The moving head of a six-legged milling machine, two a year, holds an upright spindle and six leg mounts; coordinates are in mm from the spindle's axis at the head's top, y to the back. The mounts, 50 wide and 62 high, centre on (±63, −36, −41) facing 45° forward, (±71.3, 31.7, −32) facing 45° back and (±28.8, 78.5, −32) facing back, 15° outward; each has four M6 screws on 32 × 48, a collar of 47 × 5, a 40 mm boss 17 long and a 24 mm nut on a stem that reaches 29 in, and passes up to 3.0 kN from a pin 40 out. The spindle's 58 mm nose stands from z = −75 to −8, and its 80 mm wide hanger takes six M6 screws at x = ±21, z = −16, −36 and −56 on a face at y = −59.

All six mounts and the nose must keep their places relative to each other, so I mill the head from one block of C45 instead of welding it. The outline follows the mount faces: 178 mm wide, with 45° flanks and a back that falls away by 15° on each side. The mounts sit at two heights and together fill 71 mm, hence 72 mm of thickness.

Only the lowest 12 mm of the bore, at 58.03 mm, fits the spindle's nose. Above that it opens to 77 mm, so one short land alone does the centring.

Each mount gets a stepped pocket. The 40 mm step locates its boss, a wider one clears the collar, and a 28 mm hole 30 deep clears stem and nut. The front pair of these holes comes within about 1.8 mm of the bore. That wall carries hardly any load, but it needs a light last cut.

The model, in FreeCAD:

```python
"""Platform."""

import math
import FreeCAD as App
import Part
from FreeCAD import Vector

PITCH = {4: 0.7, 5: 0.8, 6: 1, 8: 1.25, 10: 1.5, 12: 1.75, 16: 2}  # metric coarse
TAP_DEPTH = {4: 10.5, 5: 10, 6: 12.5, 8: 17, 10: 18}
LEAD_IN = 0.5
MOUNT_SCREWS = (32, 48)
BOSS_D = 40
BOSS_ROOM = 19.5
COLLAR_D = 47
COLLAR_L = 5
NUT_ROOM_D = 28
NUT_ROOM_L = 30
PLATFORM_T, PLATFORM_BORE, PLATFORM_FILLET, BACK_ANGLE = 72, 77, 10.5, 15
NOSE_SEAT = 12  # a short land at the bore's lower end centres the spindle's nose
HALF_OUTLINE = [(40, -59), (89, -10), (89, 14), (50, 53), (53, 72)]
APEX = (0, HALF_OUTLINE[-1][1] + HALF_OUTLINE[-1][0] * math.tan(math.radians(BACK_ANGLE)))
SEATS = {"near": (0, 32.5, -41), "middle": (2, 25, -32), "far": (4, 25, -32)}  # side, distance along it, height
FRONT = HALF_OUTLINE[0][1]
HANGER_SCREW_X = 21
HANGER_ROWS = (-16, -36, -56)
NOSE_D = 58
DOWN = Vector(0, 0, -1)


def drilled(d, depth):
    """A blind hole along -z that ends in the drill's point."""
    point = d / 2 * math.tan(math.radians(20))
    hole = Part.makeCylinder(d / 2, depth, Vector(0, 0, 0), DOWN)
    return hole.fuse(Part.makeCone(d / 2, 0, point, Vector(0, 0, -depth), DOWN))


def tapped(d, depth=None):
    """A blind tapped hole along -z, drilled two pitches deeper."""
    depth = depth or TAP_DEPTH[d]
    hole = drilled(d - PITCH[d], depth + 2 * PITCH[d])
    return hole.fuse(Part.makeCylinder(d / 2, depth, Vector(0, 0, 0), DOWN)).removeSplitter()


def seat(d, depth):
    """A bore along -z with a lead-in at its mouth."""
    mouth = Part.makeCone(d / 2 + LEAD_IN, d / 2, LEAD_IN, Vector(0, 0, 0), DOWN)
    return mouth.fuse(Part.makeCylinder(d / 2, depth - LEAD_IN, Vector(0, 0, -LEAD_IN), DOWN))


def grid(w, h, x=0, y=0):
    return [(x + i * w / 2, y + j * h / 2) for i, j in ((-1, -1), (1, -1), (1, 1), (-1, 1))]


ENDS = {"A": 1, "B": -1}  # the mounts of side A lie at +x, those of side B are their mirror images at -x
PLATFORM_OUTLINE = HALF_OUTLINE + [APEX] + [(-x, y) for x, y in HALF_OUTLINE[::-1]]
NOSE_BORE, COLLAR_ROOM = NOSE_D + 0.03, (COLLAR_D + 0.5, COLLAR_L + 0.5)
HANGER_HOLES = [(side * HANGER_SCREW_X, z) for z in HANGER_ROWS for side in (-1, 1)]


def mount_seat(way, lane):
    """The placement of a joint mount on the platform: z outward, y up."""
    side, along, height = SEATS[lane]
    a, b = [Vector(way * x, y, height) for x, y in PLATFORM_OUTLINE[side : side + 2]]
    run = (b - a).normalize()
    outward = run.cross(Vector(0, 0, way))
    return App.Placement(a + run * along, App.Rotation(run * way, Vector(0, 0, 1), outward, "ZXY"))


outline = [Vector(x, y, 0) for x, y in PLATFORM_OUTLINE]
platform = Part.Face(Part.makePolygon(outline + outline[:1])).extrude(Vector(0, 0, -PLATFORM_T))
corners = [
    e
    for e in platform.Edges
    if math.dist((abs(e.CenterOfMass.x), e.CenterOfMass.y), HALF_OUTLINE[3]) < 0.01
]
platform = platform.makeFillet(PLATFORM_FILLET, corners)

platform = platform.cut(seat(PLATFORM_BORE, PLATFORM_T - NOSE_SEAT))
underside = App.Placement(Vector(0, 0, -PLATFORM_T), App.Rotation(Vector(1, 0, 0), 180))
platform = platform.cut(seat(NOSE_BORE, NOSE_SEAT).transformed(underside.toMatrix()))

screw_hole = tapped(6)
mount = [
    Part.makeCylinder(COLLAR_ROOM[0] / 2, COLLAR_ROOM[1], Vector(0, 0, 0), DOWN),
    seat(BOSS_D, BOSS_ROOM - COLLAR_ROOM[1]).translated(Vector(0, 0, -COLLAR_ROOM[1])),
    Part.makeCylinder(NUT_ROOM_D / 2, NUT_ROOM_L, Vector(0, 0, 0), DOWN),
]
mount += [screw_hole.translated(Vector(x, y, 0)) for x, y in grid(*MOUNT_SCREWS)]
for way in ENDS.values():
    for lane in SEATS:
        place = mount_seat(way, lane).toMatrix()
        for tool in mount:
            platform = platform.cut(tool.transformed(place))

for x, z in HANGER_HOLES:
    place = App.Placement(Vector(x, FRONT, z), App.Rotation(Vector(1, 0, 0), 90))
    platform = platform.cut(screw_hole.transformed(place.toMatrix()))

result = platform.removeSplitter()
Part.show(result)
```
